A drone's legs stand on two skids. Each leg must be joined to its skid without drilling or welding either tube, and come apart for repair.

- Skid: 20 mm tube, running through.
- Leg: 20 mm tube, square to the skid; its end is 10.7 mm from the skid's axis.
- A foam sleeve on the skid begins 28 mm from the leg's axis, and the ground is 18 mm below the skid's axis.
- A hard landing brings 206 N down each leg.
- Mud, stubble, crop chemicals and sun.
- The joint is made in two pieces that close round both tubes. Design one that serves as both.
- Eight to a machine, 4,000 a year.

With 4,000 a year and one shape for both sides, a single mould pays. Glass-filled nylon takes knocks and chemicals, and holds tapping screws.

The half is a wall round both seats, 3 mm thick at the skid and 2.9 mm at the leg, 46 mm along the skid and 38 mm up the leg. That ends 5 mm before the foam and 5 mm above the ground. Its joint face stands 0.3 mm back from the tubes' middle, so two halves leave a 0.6 mm gap and the screws press on the tubes, not on each other.

To be its own partner, it has a clear hole through a 3.7 mm ear on one side of the leg, and a boss with a pilot hole on the other. Turned half round, each hole meets a boss, and a 2.9 x 13 mm tapping screw bites almost 9 mm. The outer walls draft away from the joint face, where the mould parts.

If the leg slips under a landing, it comes to rest on the skid after 0.7 mm.

CAD program (FreeCAD, mm):

```python
"""Tee half."""

import math
import FreeCAD as App
import Part
from FreeCAD import Vector

LEG_D = 20
UP = (0, 0, 1)


def mirrored(half):
    """The corners of an outline that is symmetric about its second axis, from those of its right half."""
    return [*half, *[(-c[0], *c[1:]) for c in reversed(half) if c[0]]]


def outline(corners, x, inset=0):
    """A wire square to the x axis at x, through convex corners (y, z) or (y, z, radius) drawn in by inset."""
    points = [Vector(x, c[0], c[1]) for c in corners]
    count = len(points)
    turns = []
    for i, c in enumerate(corners):
        back = (points[i - 1] - points[i]).normalize()
        ahead = (points[(i + 1) % count] - points[i]).normalize()
        angle = back.getAngle(ahead)
        corner = points[i] + (back + ahead) * (inset / math.sin(angle))
        radius = c[2] - inset if len(c) > 2 else 0
        reach = radius / math.tan(angle / 2)
        middle = corner + (back + ahead).normalize() * (radius / math.sin(angle / 2) - radius)
        turns.append((corner + back * reach, middle, corner + ahead * reach))
    edges = []
    for i, (start, middle, end) in enumerate(turns):
        if len(corners[i]) > 2:
            edges.append(Part.Arc(start, middle, end).toShape())
        edges.append(Part.LineSegment(end, turns[(i + 1) % count][0]).toShape())
    return Part.Wire(edges)


def tapered(corners, x, length, taper):
    """A solid from the outline at x, drawn in by taper degrees along the x axis."""
    inset = length * math.tan(math.radians(taper))
    return Part.makeLoft([outline(corners, x), outline(corners, x + length, inset)], True, True)


def pin(at, along, d, length, d_end=None):
    """A cylinder, or a cone for draft."""
    if d_end is not None:
        return Part.makeCone(d / 2, d_end / 2, length, Vector(*at), Vector(*along))
    return Part.makeCylinder(d / 2, length, Vector(*at), Vector(*along))


TEE_D, TEE_L, TEE_H, TEE_GAP, TEE_EAR, TEE_SCREW = 26, 46, 38, 0.3, 4, (17.5, 17.5)
TEE_BOSS, TEE_PILOT = (6.6, 10), 2.2  # the halves are alike: each has a boss for its fellow's screw


def tee_seats(d=LEG_D):
    return [pin((0, -TEE_L, 0), (0, 1, 0), d, 2 * TEE_L), pin((0, 0, 4), UP, d, 2 * TEE_H)]


y, z = TEE_SCREW
tee = pin((0, -TEE_L, 0), (0, 1, 0), TEE_D, 2 * TEE_L).fuse(pin((0, 0, 0), UP, TEE_D - 0.2, 2 * TEE_H))
tee = tee.fuse(tapered(mirrored([(y + 5, 0), (y + 5, z + 3, 5), (TEE_D / 2 - 2, TEE_H - 5)]), 0, TEE_EAR, 2)).removeSplitter()
tee = tee.common(tapered(mirrored([(TEE_L / 2, -TEE_D), (TEE_L / 2, TEE_H)]), TEE_GAP, TEE_D, 1.5))
tee = tee.fuse(pin((TEE_GAP, -y, z), (1, 0, 0), TEE_BOSS[0], TEE_BOSS[1] - TEE_GAP, TEE_BOSS[0] - 0.4)).removeSplitter()
for seat in tee_seats():
    tee = tee.cut(seat)
tee = tee.cut(pin((0, y, z), (1, 0, 0), 3.2, TEE_EAR, 3.3))
tee = tee.cut(pin((0, -y, z), (1, 0, 0), TEE_PILOT + 0.1, TEE_BOSS[1], TEE_PILOT - 0.1))

result = tee.removeSplitter()
Part.show(result)
```
